Four of these per machine, 80,000 a year, give a pool cleaner its grip on wet tile, liner and concrete.

Measure from the tyre's inner side face, z outward along the axle.
- The axle runs 86 above the floor.
- The rim's seat is 157 across at z 4.5 and narrows evenly to 156.2 at z 37. At z 2.5 it has a bead 0.8 high that falls away by z 4.5. At z 38 it steps down to 152, and that ring shows outside as far as z 43.5.
- The wheel's cap bulges to z 48.5 at its middle. Rubber has to meet a side wall before the cap does.
- The wheel well leaves a radius of 100.

When the machine is hauled over the pool's edge full of water, with 250 N, two wheels may carry 125 N each. The tyre must stay on without glue and go on by hand. Chlorinated or salt water and sun.

To go on by hand and hold without glue, the tyre has to stretch, so it is moulded in TPE. Its bore is 0.5 % under the rim's size, which leaves it in light tension all round.

Two shapes stop it from walking sideways. A groove takes the rim's bead near the inner face, and a lip from z 38 to 41 closes over the step to the smaller ring.

The tread has ten lugs with pockets about 4.5 deep between them. The pockets run out through the outer face, so dirt can leave and the mould can draw them outward. About 3.7 mm of rubber stays under them.

Every second lug stands 10 mm out sideways, to z 51. That is 2.5 beyond the cap, so a side wall touches rubber first. Five are enough for this, and they save material against ten.

The model, in CadQuery:

```python
"""Tyre. Ten lugs; every second one stands out sideways. Its lip and the groove for the rim's bead keep it on; its bore is drawn as moulded."""

from math import radians, sin
import cadquery as cq

SLIGHT = 0.6
AXLE_Z = 86
TYRE_R = AXLE_Z
TYRE_W = 41
RIM_R = 78.5
RING_R = 76
LUGS, LUG_OUT, TREAD_DEPTH, TREAD_W = 10, 10, 4.5, 30
TYRE_STRETCH, BEAD_H, BEAD_AT = 0.005, 0.8, 2.5  # on its rim the tread grows by 0.4; the rim's bead


def both_sides(half):
    """The corners of an outline and of their mirror image in x."""
    return [*half, *[(-c[0], *c[1:]) for c in reversed(half)]]


def outline(corners):
    """A polygon as a sketch; a third number rounds that corner."""
    points = [c[:2] for c in corners]
    s = cq.Sketch().polygon([*points, points[0]])
    for c in corners:
        if len(c) > 2:
            s = s.reset().vertices(cq.selectors.NearestToPointSelector((*c[:2], 0))).fillet(c[2])
    return s.reset()


def bead(r):
    return [(r, BEAD_AT), (r + BEAD_H, BEAD_AT), (r + BEAD_H, BEAD_AT + 1), (r, BEAD_AT + 2)]


pitch, pocket_r, step = 360 / LUGS, TYRE_R - TREAD_DEPTH, TYRE_W - 3
half, out = TYRE_R * sin(radians(pitch / 4)), TYRE_W + LUG_OUT
bore, lip = (r * (1 - TYRE_STRETCH) for r in (RIM_R, RING_R))

hollow = (
    cq.Workplane("YZ")
    .workplane(offset=RING_R - 5)
    .placeSketch(outline(both_sides([(half - 0.6, TYRE_W - TREAD_W, 5), (half + 1.2, out + 1)])))
    .extrude(TYRE_R + 1 - (RING_R - 5))
    .cut(cq.Workplane("XY").circle(pocket_r + 0.3).extrude(TYRE_W, taper=SLIGHT))
)

profile = [
    (bore, 0),
    (TYRE_R - 0.2, 0, 5),
    (TYRE_R, 8),
    (TYRE_R, out, 2),
    (RIM_R, out, 2),
    (RING_R + 0.4, TYRE_W),
    (lip, TYRE_W),
    (lip, step),
    (bore - 0.4, step),
    *bead(bore)[::-1],
]
p = cq.Workplane("XZ").placeSketch(outline(profile)).revolve(360, (0, 0, 0), (0, 1, 0))
for k in range(LUGS):
    p = p.cut(hollow.rotate((0, 0, 0), (0, 0, 1), pitch / 2 + k * pitch))

gaps = (
    cq.Workplane("XY", origin=(0, 0, TYRE_W))
    .polarArray(TYRE_R - 4, pitch, 360, LUGS // 2)
    .box(20, 2 * half + 8, 2 * LUG_OUT, centered=(True, True, False))
)

result = p.cut(gaps)
```
